We need a bearing for the pivot of a hand press for potatoes. The lever has two separate 6 mm steel ends, turned inward on one axis. They enter from left and right and stop 4 mm short of the middle. The bearing sits in a plastic barrel, 33 mm wide and at most 14 mm across, which will be formed round whatever you choose.

The ends pull with 467 N together at worst and turn through about 260° each time the press is opened fully. There is no lubricant. Hot starchy water and dishwasher lye get in and must not seize it. Quantity: 40,000 a year.

Steel ends turning directly in plastic would wear the barrel, so I line it with stainless tube. One tube through the full 33 mm keeps both ends on the same axis, which two short bushes would not guarantee.

It is 304, 8 mm outside with a 0.8 mm wall, hard drawn to a yield of 750 MPa. Soft tube, which yields at about 210 MPa, would not do: if the plastic presses on it with 80 MPa in the mould, its wall sees 80 × 4 / 0.8 = 400 MPa. The 6.4 mm bore gives the 6 mm rod 0.4 mm of play, enough to turn freely with some starch in it. Each end bears over about 12.5 mm: 234 N / (6 × 12.5) = 3.1 MPa on average, which is light for a hand-turned pivot. Outside, the pull spreads to 1.8 MPa on the plastic, and 3 mm of barrel wall remains.

The tube is sawn to length and tumbled, which takes the burrs off the mouths where the lever's ends spring in. It needs no turning.

The part in FreeCAD (millimetres):

```python
"""Bush."""

import FreeCAD as App
import Part
from FreeCAD import Vector

LINK_W = 33
BUSH_D, BUSH_T = 8, 0.8

origin = Vector(0, 0, 0)
axis = Vector(0, 1, 0)

outer = Part.makeCylinder(BUSH_D / 2, LINK_W / 2, origin, axis)
bore = Part.makeCylinder(BUSH_D / 2 - BUSH_T, LINK_W / 2, origin, axis)
half = outer.cut(bore)
bush = half.fuse(half.mirror(origin, axis))

result = bush
Part.show(result)
```
